- Job: holds one end of the coil spring that presses a robot's drive wheel to the floor. The same part serves both ends.
- Spring: 36.5 mm outside, 4.5 mm wire, 27.5 mm inside, closed ends.
- Lower support: the 12 mm wide edge of a steel rocker, with an M6 thread 14 mm deep on the spring's axis.
- Upper support: the underside of a 6 mm steel plate, with an M6 thread through it on the same axis.
- The supports are 70.5 mm apart at ride height and 59 mm at full rise. The rocker tilts by up to 7°.
- Spring force: 340 to 650 N, always pressing.
- Place: under the vehicle, with floor dust and some damp.
- 200 a year.

The spring must stay centred while the rocker tilts, and on the rocker it stands on an edge much narrower than itself. A round flange with a spigot does both jobs, and it is a simple turned part in mild steel, zinc-plated against damp.

The flange is 38 mm across, so the whole coil rests on it, and 3 mm thick. At 650 N the overhang outside the spigot carries 650 / (π x 26) = 8 N/mm at a lever of 3 mm, which bends it to about 16 MPa. The spigot is 26 mm across, 0.75 mm clear of the coil all round, and rises 7 mm above the flange. Its 2 mm chamfer leads the spring on.

A 6.6 mm bore takes an M6 x 16 cap screw, which leaves 6 mm of thread in either support. The two seats with their screw heads take up 32 mm of the 59 mm, so they never meet.

The part in CadQuery (millimetres):

```python
"""Spring seat."""

import cadquery as cq

CLEAR = {2: 2.4, 2.5: 2.9, 3: 3.4, 4: 4.5, 5: 5.5, 6: 6.6, 8: 9, 10: 11, 12: 13}
LEAD = 0.5  # lead-in chamfer
SPRING_D = 36.5
SPRING_WIRE = 4.5
SEAT_T = 3
SEAT_H = 10

bore, flange, spigot = CLEAR[6] / 2, SPRING_D / 2 + 0.75, SPRING_D / 2 - SPRING_WIRE - 0.75

result = (
    cq.Workplane("XY")
    .circle(flange)
    .extrude(SEAT_T)
    .faces("<Z")
    .edges()
    .chamfer(LEAD)
    .faces(">Z")
    .workplane()
    .circle(spigot)
    .extrude(SEAT_H - SEAT_T)
    .faces(">Z")
    .edges()
    .chamfer(2)
    .faces(">Z")
    .workplane()
    .hole(2 * bore)
)
```
